After a motor's stator is wound, each slot must be closed toward the bore so that no wire can reach the iron or the rotor. Radii are from the shaft axis.
- Slot: mouth 3 mm wide; the lips' outer side lies at radius 76.3 mm; core 350 mm long.
- Liner already in the slot: 0.3 mm thick, open toward the mouth, its inner faces 5.95 mm apart at radius 76.3 mm and 6.5 mm at 79.5 mm. It stands 4 mm out of the core at each end.
- Wires fill the slot behind; every millimetre of depth taken from them costs copper.
- The closure goes in from one end, along the slot. Resin sets it later.
- Winding insulation of thermal class 155, 400 V.
- 36 to a motor, 108,000 a year.

The closure has to bridge the mouth and overlap the liner, yet leave room for copper. A channel does this better than a solid strip: its back covers the mouth, its legs lie inside the liner's edges, and wires fill the space between.

The walls are 0.6 mm and the legs reach 3.2 mm from the mouth side, which gives a long creepage path. The back is 5.9 mm wide against a 3 mm mouth, so it can't fall through. The legs spread to 6.5 mm as the slot does, and the back's corners are rounded to 0.9 mm.

At 108,000 a year it is bought as polyester (PET) profile, ordered to class 155, and sawn to 358 mm. That matches the liner's ends, 4 mm beyond the core on each side. The section is constant, so it can be pushed straight through.

The part in build123d (millimetres):

```python
"""Slot wedge."""

import math
from build123d import *

CORE_L = 350
SLOTS = 36
SLOT_LIP_R = 76.3
SLOT_END_AT = 91.4
SLOT_END_R = 4.6
SLOT_LEAN = 180 / SLOTS         # the teeth have parallel flanks
LINER_T, LINER_CUFF, LINER_PLAY = 0.3, 4, 0.02
LINER_FROM = SLOT_LIP_R + LINER_PLAY
WEDGE_T, WEDGE_H = 0.6, 3.2     # a channel, whose legs lap the liner's from within


def lean(length, degrees):
    return length * math.tan(math.radians(degrees))


def outline(points, plane=Plane.XY, radius=0):
    """A polygon with all corners rounded, or those whose point has a third number, the radius."""
    with BuildSketch(plane) as sketch:
        Polygon(*[point[:2] for point in points], align=None)
        if radius:
            fillet(sketch.vertices(), radius)
        for x, y, blend in [point for point in points if len(point) == 3]:
            fillet(sketch.vertices().sort_by_distance((x, y))[0], blend)
    return sketch.sketch


def slot_half(r, inset=0.0):
    """Half the width of a stator slot at that radius."""
    return (SLOT_END_R - inset) / math.cos(math.radians(SLOT_LEAN)) - lean(SLOT_END_AT - r, SLOT_LEAN)


LINED = 2 * LINER_PLAY + LINER_T        # from the iron to what lies in the liner


def wedge_face(depth, end):
    """The wedge's outside, or what lies that far within it."""
    start, inset, blend = LINER_FROM + depth, LINED + depth, 1.5 * WEDGE_T - depth
    return outline([(start, slot_half(start, inset), blend), (start, -slot_half(start, inset), blend), (end, -slot_half(end, inset)), (end, slot_half(end, inset))])


with BuildPart() as wedge:
    with BuildSketch():
        add(wedge_face(0, LINER_FROM + WEDGE_H))
        add(wedge_face(WEDGE_T, LINER_FROM + 2 * WEDGE_H), mode=Mode.SUBTRACT)
    extrude(amount=CORE_L + 2 * LINER_CUFF)

result = wedge.part
```
